This plate closes the rear of an overhead patient-lifting trolley's frame and joins it to the winch; 40 are needed a year. Measured from a ball screw's axis, x right and z up, it holds the screw's 26 × 8 mm end bearing, which must be free to slide, two 20 mm guide rods at x ±85 and two 16 mm stop pillars on its front at x ±42, between a deck at z 47 and a floor plate at z -77; the winch's brackets stand on its rear face, 18 mm wide at x -105.5 and 12 mm wide at x 194.5, and an equipment tray hangs on its left edge at x -114.5. An 8 mm rope crosses it anywhere from x 64 to 170 and as low as z 27, pulling the brackets forwards against it with up to 4 kN, while the drum turns 4 mm behind it.

Everything here must line up with the rods, so I put all the bores in one plate of 6061, 16 mm thick, 315 mm long and 124 mm high. Rod seats and bearing seat go right through and are milled in one set-up, which keeps them parallel and true to pitch; the rods then run parallel to the screw if the frame's front end holds them at the same spacing.

The rope wanders along the drum, so it gets a notch 122 mm wide and 27 mm deep, open at the top. Its floor lies 10 mm over the right-hand rod and about 7 mm under the rope. The deck screws into the top edge on both sides of the notch, and two 5 mm dowels locate it.

The rope presses the winch brackets against the rear face, so five M6 screws from the front only have to keep them there and take up the gear's torque. The pillars' screw heads are sunk into the rear face, because the drum passes so close. The lower right corner is cut off, and there is a window under the screw. Threads in the edges are drilled in a jig.

The model, in CadQuery:

```python
"""Winch plate.

x runs across the trolley's rail, y along it toward the front, z up. The ball screw's axis lies at x = 44.5, z = -128, and the plate's front face at y = -430.
"""

import math
import cadquery as cq

SHEET = 2.28
DECK_Z = -81
FLOOR_TOP = -205
LEFT = -70
REAR_RIGHT = 245
REAR_Y = (-446, -430)
CORNER_R = 8
ROPE_SLOT = (100, 222, -108)
PULLEY_R = 44.5
UNIT_X, ROD_Z, ROD_D, ROD_SPAN = PULLEY_R, -128, 20, 170
ROD_X = (UNIT_X - ROD_SPAN / 2, UNIT_X + ROD_SPAN / 2)
PILLAR_X = (UNIT_X - 42, UNIT_X + 42)
WINCH = (-507, -146)  # y, z of its axis
GEAR_PLATE_X = (LEFT, -52)
BRACKET_X = (233, REAR_RIGHT)
CLEAR = {3: 3.4, 4: 4.5, 5: 5.5, 6: 6.6, 8: 9, 10: 11}
PITCH = {3: 0.5, 4: 0.7, 5: 0.8, 6: 1, 8: 1.25, 10: 1.5, 16: 2}
CORE = {3: 2.5, 4: 3.3, 5: 4.2, 6: 5, 8: 6.8, 10: 8.5, 16: 14}
CAP_HEAD = {3: 5.5, 4: 7, 5: 8.5, 6: 10, 8: 13}
LEAD_IN = 0.5
REAR_MID = sum(REAR_Y) / 2
# screws: size, length, grip, and points in the local coordinates of the face they enter
DECK_SCREWS = (6, 20, 8.5, [(x, 0) for x in (-55, -28, 28, 80, 234)])
DECK_DOWELS = [(-42, 0), (42, 0)]
FLOOR_SCREWS = (6, 20, 8, [(0, x) for x in (-45, 20, 95)])
PILLAR_SCREWS = (6, 25, 9.5, [(x, ROD_Z) for x in PILLAR_X])
GEAR_PLATE_SCREWS = (6, 30, 16, [(sum(GEAR_PLATE_X) / 2, z) for z in (-104, -143, -176)])
DRUM_BRACKET_SCREWS = (6, 30, 16, [(sum(BRACKET_X) / 2, WINCH[1] + z) for z in (-16, 24)])
TRAY_SCREWS = (5, 12, SHEET, [(z, 0) for z in (-122, -160)])


def seat(body, face, points, diameter):
    """A fitting bore with its lead-in."""
    return body.copyWorkplane(face).pushPoints(points).cskHole(diameter, diameter + 2 * LEAD_IN, 90)


def threads_for(body, face, screws):
    """Blind threads; the core hole runs two pitches further."""
    size, length, grip, points = screws
    depth = math.ceil(length - grip + 1.5 * PITCH[size])
    return (
        body.copyWorkplane(face)
        .pushPoints(points)
        .cboreHole(CORE[size], size, depth, depth + 2 * PITCH[size])
    )


thick, (left, right, floor) = REAR_Y[1] - REAR_Y[0], ROPE_SLOT
edge = [(LEFT, FLOOR_TOP), (150, FLOOR_TOP), (REAR_RIGHT, -172), (REAR_RIGHT, DECK_Z), (right, DECK_Z), (right, floor), (left, floor), (left, DECK_Z), (LEFT, DECK_Z)]
radii = (0, 8, 4, 0, 0, CORNER_R, CORNER_R, 0, 0)

front = cq.Workplane("ZX", origin=(0, REAR_Y[1], 0))
rear = cq.Workplane("XZ", origin=(0, REAR_Y[0], 0))
top = cq.Workplane("XY", origin=(0, REAR_MID, DECK_Z))
bottom = cq.Workplane("YX", origin=(0, REAR_MID, FLOOR_TOP))
side = cq.Workplane("ZY", origin=(LEFT, REAR_MID, 0))

plate = cq.Workplane("XZ", origin=(0, REAR_Y[1], 0)).polyline(edge).close().extrude(thick)
for (x, z), r in zip(edge, radii):
    if r:
        plate = plate.edges("|Y").edges(cq.selectors.NearestToPointSelector((x, REAR_MID, z))).fillet(r)

window = (
    cq.Workplane("XZ", origin=(0, REAR_Y[1], 0))
    .center((-25 + 80) / 2, (-181 - 158) / 2)
    .rect(80 + 25, 181 - 158)
    .extrude(thick)
    .edges("|Y")
    .fillet(10)
)
plate = plate.cut(window)

# Rod seats, and the threads and dowel holes for deck, floor plate and tray
plate = seat(plate, front, [(ROD_Z, x) for x in ROD_X], ROD_D)
plate = threads_for(plate, top, DECK_SCREWS)
plate = threads_for(plate, bottom, FLOOR_SCREWS)
plate = threads_for(plate, side, TRAY_SCREWS)
plate = plate.copyWorkplane(top).pushPoints(DECK_DOWELS).hole(5, 10)

plate = seat(plate, front, [(ROD_Z, UNIT_X)], 26)  # the 6000 bearing floats

size, _, grip, points = PILLAR_SCREWS
plate = plate.copyWorkplane(rear).pushPoints(points).cboreHole(CLEAR[size], CAP_HEAD[size] + 1, thick - grip)
for size, _, _, points in (GEAR_PLATE_SCREWS, DRUM_BRACKET_SCREWS):
    plate = plate.copyWorkplane(rear).pushPoints(points).hole(CLEAR[size])

result = plate
```
